Pivot pin between a brace link and the tubular leg of a folding table.

- Datum: the link's outer face; distances run inward along the pin.
- Link: 0 to 4.76 mm, 7.3 mm hole. It turns about 50° at each folding and must stay free.
- Nylon washer next to it: 1.6 mm thick, 7.4 mm bore.
- Leg: round steel tube 28.6 × 1 mm, axis at 20.8 mm, leaning 1.5° to the pin's normal. Holes: 7.3 mm in the near wall, 5.7 mm in the far wall.
- When folded, another link passes 7.6 mm outside the datum.
- The tube must not be crushed when the pin is fixed.
- Load: 1500 N along the link. Wet outdoors.
- Four a table, 200,000 a year.

Clamping across a 1 mm tube would flatten it, so the pin is a shoulder rivet that closes on the far wall alone. Its 7 mm shoulder is 34.1 mm long and stops against the inside of that wall. The 5.5 mm shank goes through, and its end is upset to 8.5 mm outside. The shoulder's length also leaves the link about 0.4 mm of end play, whatever force sets the rivet.

The link's load acts about 4.7 mm outside the middle of the near wall: 1500 × 4.7 / 33.7 mm³ = 210 MPa in the 7 mm pin. Cold heading hardens C10C, and I expect it to bear this, but a load test should confirm it.

The outer head is 9.5 mm across and 1.8 mm high with a rounded rim, well inside the 7.6 mm where the other link passes. The rivet is to match the leg, but paint alone does not meet the wet: the link rubs it off the shoulder, upsetting cracks it at the tail, and rust can then bind the joint. The rivet is therefore zinc-plated all over, about 8 µm thick, before it is set; paint then covers its two heads only. Where upsetting cracks the zinc, the zinc beside the crack still protects the steel. The plating takes about 0.02 mm of the 0.3 mm play in the link's hole.

CAD program (CadQuery, mm):

```python
"""Leg rivet, zinc-plated about 8 µm all over before it is set, then painted on its heads only. Sizes are before plating."""

from math import radians, sqrt, tan
import cadquery as cq

LEG_Y = 274
SPLAY = 1.5
LEG_D = 28.575
TUBE_T = 1
LEG_PIN = 168
LOWER_T = 4.76
RIVET_D = 7
RIVET_HEAD_D = 9.5
RIVET_HEAD_H = 1.8
RIVET_R = 1.5
SHANK_D = 5.5
SET_D = 8.5
END_PLAY = 0.4
WASHER_T = 1.6
LEG_PIN_Y = LEG_Y + LEG_PIN * tan(radians(SPLAY))
LOWER_Y = LEG_PIN_Y + LEG_D / 2 + END_PLAY / 2 + WASHER_T + LOWER_T  # outer faces of the links
SAG = LEG_D / 2 - TUBE_T - sqrt((LEG_D / 2 - TUBE_T) ** 2 - (RIVET_D / 2) ** 2)
LEG_RIVET = (END_PLAY + LOWER_Y - LEG_PIN_Y + LEG_D / 2 - TUBE_T - SAG, TUBE_T + SAG + 0.05)


def rivet(shoulder, grip):
    """As set. z = 0 is the head's inner face, 0.4 mm outside the link's outer face, and z runs inward; the shoulder keeps the link free."""
    return (
        cq.Workplane("XY")
        .circle(RIVET_HEAD_D / 2)
        .extrude(-RIVET_HEAD_H)
        .faces("<Z")
        .edges()
        .fillet(RIVET_R)
        .faces(">Z")
        .workplane()
        .circle(RIVET_D / 2)
        .extrude(shoulder)
        .faces(">Z")
        .workplane()
        .circle(SHANK_D / 2)
        .extrude(grip)
        .faces(">Z")
        .workplane()
        .circle(SET_D / 2)
        .extrude(RIVET_HEAD_H)
        .faces(">Z")
        .edges()
        .fillet(RIVET_R)
    )


result = rivet(*LEG_RIVET)
```
